This part holds paper roll, printer and lid hinge under the face of a desk instrument, which slopes up 20° to the rear. Datum: the face's surface at its front edge, on the paper's centreline; x right, y up the slope, z outward, mm.

- Roll: 58 wide, Ø48, 85 g, dropped in loose near y 97, z −11. Its paper runs forward under a Ø8 roller at y 51.5, z −10.
- Printer, 32 g: x −32 to 42, y 39 to 59, down to z −38.5; a gear at x 38 to 40 reaches back to y 61. Its lugs lie at z −9, with 2.2 tapping screws at (±25, 34).
- The housing's bosses end at z −9, for 2.9 tapping screws at (±37, 28) and (±53, 111).
- Lid: 96 wide, y 43.3 to 152.7, lower edge z −4.7. Its Ø4 pivots reach from x 48 to 51.2 on both sides, at y 125, z −4.7, from Ø7.6 hubs at x 46 to 48 that reach down to z −8.5. Its two ears, x 32.2 to 34.4 on both sides, y 47 to 56, carry the roller and reach down to z −13. It opens 108° rearward. The housing covers the pivots at z −2.5.
- Indoors; 3,000 a year.

A deck 2 mm thick at z −9 meets both the housing's bosses and the printer's lugs, so one plane sets printer, roll and lid. I mould it in ABS with everything drawing along z, which keeps the mould free of slides.

The roll lies in a round-bottomed well of 26 mm radius and 60 mm width at the deck: 2 mm of room round a full roll and 1 mm at each end, which the draft narrows to 0.55 mm at the floor, so it turns freely. A chute 20 mm below the face leads the paper forward under the roller. The printer drops through an opening in the deck, with a side bay for its gears, and its screws bite into bosses that reach 4 mm below.

The lid's bearings are slots 4.2 mm wide, open at the top. The lid drops in, and the housing closes them when the cradle is screwed up. Two rails at z −4.7 carry the lid's side walls when shut, and slots behind them let the walls swing through.

The part in CadQuery (millimetres):

```python
"""Paper cradle."""

import math
import cadquery as cq

SIDES = (-1, 1)


def tan(degrees):
    return math.tan(math.radians(degrees))


def about(middle, size):
    return middle - size / 2, middle + size / 2


def grown(span, by):
    return span[0] - by, span[1] + by


def sided(span, side):
    return tuple(sorted(side * v for v in span))


def mid(span):
    return (span[0] + span[1]) / 2


FACE_L = 193
WALL = 2.5
THIN = 2  # wall of lids and cradle
RIB_T = 1.5
ROOT_R = 0.6
GAP = 0.3  # round lids and doors
CLEAR = 3.3
LID_W, LID_Y, LID_H = 96, grown((43, 153), -GAP), 4.7
LID_PIVOT = (125, -LID_H)
TRUNNION_D = 4
TRUNNION_L = 3.2
LUG_X, LUG_Y = grown((LID_W / 2, LID_W / 2 + TRUNNION_L), -0.4), about(LID_PIVOT[0], 14)
HUMP_Y = (51, 144)
DECK_Z = -9
DECK, DECK_EARS = (about(0, 100), (22, 122.4)), (about(0, 115), (106, LUG_Y[1] + 1.2))
CRADLE_SCREWS = [(side * x, y) for side in SIDES for x, y in ((37, 28), (53, 111))]
WELL_W, WELL_R, CHUTE_Z = 60, 26, -20
PLATEN = (51.5, -10)
EAR_X = (32.3, 34.3)
CHASSIS_Y = (39, 57)
PRINTER_SCREWS = [(side * 25, 34) for side in SIDES]
MODULE, PINION_TEETH, IDLER_TEETH, PLATEN_TEETH = 0.5, 12, (36, 12), 20
GEAR_X = (35, 37.7, 40.2)
IDLER = (PLATEN[0], PLATEN[1] - MODULE * (PLATEN_TEETH + IDLER_TEETH[1]) / 2)
STEPPER = (PLATEN[0], IDLER[1] - MODULE * (PINION_TEETH + IDLER_TEETH[0]) / 2)
STEPPER_D = 15
PRINTER_ROOM = about(0, 2 * GEAR_X[0] + 2), (CHASSIS_Y[0] - GAP, STEPPER[0] + STEPPER_D / 2 + GAP)


def post(at, d, root, tip, draft=0.5):
    """A round boss or cored hole along z that narrows from its root."""
    height = abs(tip - root)
    return cq.Solid.makeCone(
        d / 2,
        d / 2 - height * tan(draft),
        height,
        cq.Vector(at[0], at[1], root),
        cq.Vector(0, 0, 1 if tip > root else -1),
    )


def pad(x, y, root, tip, r, draft=1):
    """A rounded pad or pocket along z that narrows from its root."""
    plane = cq.Plane((mid(x), mid(y), root), (1, 0, 0), (0, 0, 1 if tip > root else -1))
    outline = cq.Sketch().rect(x[1] - x[0], y[1] - y[0]).vertices().fillet(r)
    return cq.Workplane(plane).placeSketch(outline).extrude(abs(tip - root), taper=draft)


def paper_well(wall):
    """The roll's well and the chute to the platen, grown by a wall."""
    r, floor, centre = WELL_R + wall, CHUTE_Z - wall, mid(HUMP_Y)
    return (
        cq.Workplane("YZ")
        .moveTo(CHASSIS_Y[0], DECK_Z)
        .lineTo(CHASSIS_Y[0], floor)
        .lineTo(centre - math.sqrt(r**2 - (DECK_Z - floor) ** 2), floor)
        .threePointArc((centre, DECK_Z - r), (centre + r, DECK_Z))
        .close()
        .extrude(WELL_W, both=True)
        # hollow corner between chute and roll
        .edges("|X").edges("<Z").edges(">Y")
        .fillet(2 * THIN - wall)
        .intersect(pad(about(0, WELL_W + 2 * wall), (PLATEN[0] - wall, LID_Y[1]), DECK_Z, DECK_Z - 2 * WELL_R, 2 + wall))
        .edges()
        .filter(lambda e: e.BoundingBox().zmax < CHUTE_Z + 0.1 and e.Center().x > WELL_W / 4)
        .fillet(ROOT_R + wall)
    )


under = DECK_Z - THIN

# deck with the well, the printer's bosses, rails on which the lid rests, and lugs for its trunnions
cradle = pad(*DECK, under, DECK_Z, 3).union(pad(*DECK_EARS, under, DECK_Z, 3)).union(paper_well(THIN))
for at in PRINTER_SCREWS:
    cradle = cradle.union(post(at, 5, under, under - 4))
for side in SIDES:
    cradle = cradle.union(
        pad(about(side * (LID_W - THIN) / 2, RIB_T), (LID_Y[0] + 1, LUG_Y[0] - 2), DECK_Z, -LID_H, 0.5)
    ).union(pad(sided(LUG_X, side), LUG_Y, DECK_Z, -WALL, 0.5))

# roots of all that stands on the deck, and the corners between deck and ears
roots = [e for face in cradle.faces("|Z").vals() for wire in face.innerWires() for e in wire.Edges()]
corners = cradle.edges().filter(
    lambda e: abs(abs(e.Center().x) - DECK[0][1]) < 0.1 and abs(e.Center().y - DECK_EARS[1][0]) < 0.1
).vals()
cradle = cradle.newObject(roots + corners).fillet(ROOT_R)

cradle = cradle.union(post((0, mid(HUMP_Y)), 12, under - WELL_R + 1, under - WELL_R - 0.1, 70))  # flat for the sprue
cradle = cradle.cut(paper_well(0))

# bearings, which the shell closes, and slots for the lid's side walls
bearing_r = (TRUNNION_D + 0.2) / 2
mouth = bearing_r + LID_H * tan(1)
bearings = (
    cq.Workplane("YZ", origin=(0, *LID_PIVOT))
    .moveTo(-bearing_r, 0)
    .threePointArc((0, -bearing_r), (bearing_r, 0))
    .lineTo(mouth, LID_H)
    .lineTo(-mouth, LID_H)
    .close()
    .extrude(LID_W, both=True)
)
cradle = cradle.cut(bearings)
for side in SIDES:
    cradle = cradle.cut(
        pad(sided((WELL_W / 2 + 3 * THIN, LID_W / 2 + GAP), side), (DECK[1][1], FACE_L), DECK_Z + 1, under, 0.5)
    )

# opening for the printer and its gears, screw holes
cradle = cradle.cut(pad(*PRINTER_ROOM, DECK_Z, CHUTE_Z - 2 * THIN, 0.5, 0.5))
cradle = cradle.cut(
    pad((EAR_X[1] - 1, GEAR_X[2] + 3), (CHASSIS_Y[0] - GAP, CHASSIS_Y[1] + 5), DECK_Z, under, 0.5, 0.5)
)
cradle = cradle.cut(
    cq.Workplane("XY", origin=(0, 0, under)).pushPoints(CRADLE_SCREWS).circle(CLEAR / 2).extrude(THIN)
)
for at in PRINTER_SCREWS:
    cradle = cradle.cut(post(at, 1.75, DECK_Z, under - 4))

result = cradle
```
